Design the part that holds the upper bearing and seal of a worm wheel's shaft in an aluminium gearbox housing. Heights count from the roof of the wheel's room, upward.

- Housing: a plain 30 mm hole, 11 mm long, leads from the roof to the open top. The room below is 42 mm across and open at the bottom during assembly.
- Bearing: 12 x 24 x 6, from height 2 to 8. Its outer ring must slip in by hand and be stopped upward.
- Lip seal: 12 x 20 x 5, above the bearing, fitted from outside.
- Wheel: a 22 mm hub ends at height -4, the 41 mm rim at -7.
- Crash load, estimated: 7.1 N·m / 18.7 mm = 380 N at the teeth, about a third of it along the shaft, either way.
- 200 a year, at 15 to 40 °C. Grease must stay inside.

The cap is a ring pressed into the hole from inside, so it needs no screws. A 34 mm flange, 2 mm thick, stops against the room's roof, so the shaft's upward thrust seats the cap instead of pushing it out.

I turn it from stainless 303, which needs no coating that would alter the ground seats. The press seat is 30.05 mm in the 30 mm hole. Over 25 K the aluminium outgrows it by only about 0.005 mm, so the grip lasts. A 2 mm chamfer leads it in.

Pressing closes the bore by an estimated 0.02 mm, so it is made 24.03 mm to leave the bearing a slip fit. Bearing seat and press seat are ground in one holding to run true.

The bearing stops at a shoulder at height 8. Above it the 20 mm seal seat is 5.5 mm deep, which is why the cap stands 2.5 mm proud of the housing.

CAD program (CadQuery, mm):

```python
"""Upper cap. z = 0 is the height of the worm's axis, 13 below the roof of the wheel's room; +z is up."""

import cadquery as cq

WHEEL_BEARING = (12, 24, 6)
BOX_W = 48
HALF = BOX_W / 2
WHEEL_ROOM_TOP = 13
WHEEL_SEATS = (-16, 15)
SEAL_D = 20
BOSS_D, BOSS_H = 30, 2.5
BOSS_SEAT, BOSS_BORE = BOSS_D + 0.05, WHEEL_BEARING[1] + 0.03  # pressing the cap in closes its bore by 0.02, to a slip fit


def turn(profile):
    """Revolves points (r, z) about z."""
    return cq.Workplane("XZ").polyline(profile).close().revolve(360, (0, 0, 0), (0, 1, 0))


r, top, seat, low = BOSS_SEAT / 2, HALF + BOSS_H, WHEEL_SEATS[1] + WHEEL_BEARING[2], WHEEL_ROOM_TOP - 2  # pressed in from inside
bore, flange = BOSS_BORE / 2, BOSS_D / 2 + 2
result = turn([(bore, low + 1), (bore + 0.4, low), (flange - 0.3, low), (flange, low + 0.3), (flange, WHEEL_ROOM_TOP), (r, WHEEL_ROOM_TOP), (r, top - 2), (r - 2, top),
               (SEAL_D / 2 + 0.3, top), (SEAL_D / 2, top - 0.6), (SEAL_D / 2, seat), (bore, seat)])
```
